- Two of these carry a plastic chain-tensioning shoe on a steel bracket.
- Datum: the bracket's face. The chain's middle plane lies 13 mm in front of it.
- The shoe is 6 mm thick, centred on that plane, with 8.2 mm holes.
- An M5 button-head screw (head 9.5 mm) passes through shoe, post and a 5.5 mm wide upright slot in the bracket, to a lock nut. It is tightened to about 5 kN.
- The post must stay where it is set along the slot under 440 N from the chain.
- The plastic must not creep under the screw.
- Damp, greasy surroundings, -30 to 45 degrees C.
- 2,400 a year.

If the screw squeezed the plastic, its tension would fade and the post would slip along the slot. So the steel post reaches right through the shoe and takes the screw's force itself.

It is 16 mm long: a 14 mm body for the first 10 mm, then an 8 mm pin for the shoe's 6 mm. The shoulder sets the shoe on the chain's plane, and the screw's 9.5 mm head keeps it on the pin.

The bore is 5.5 mm, which leaves 19 mm2 at the pin's chamfered end: 260 MPa at 5 kN, which C45 bears. The 14 mm foot spans the slot with 4.25 mm on each side. At a friction of 0.15 it holds 750 N against the chain's 440 N.

It is turned from bar in one piece and zinc-plated against the damp.

CAD program (CadQuery, mm):

```python
"""Shoe post. Carries the screw's preload through the plastic shoe."""

import cadquery as cq

CLEAR = {3: 3.2, 4: 4.5, 5: 5.5, 6: 6.6, 8: 9, 10: 11}
SHOE = (56, 19, 6)
SHOE_POST_D, SHOE_PIN_D, SHOE_REACH = 14, 8, 13

SHOE_POST_L = SHOE_REACH + SHOE[2] / 2

post = (
    cq.Workplane("XY")
    .circle(SHOE_POST_D / 2)
    .extrude(SHOE_POST_L - SHOE[2])
    .faces(">Z")
    .workplane()
    .circle(SHOE_PIN_D / 2)
    .extrude(SHOE[2])
    .faces(">Z")
    .edges()
    .chamfer(0.3)
    .faces(">Z")
    .workplane()
    .hole(CLEAR[5])
)

result = post
```
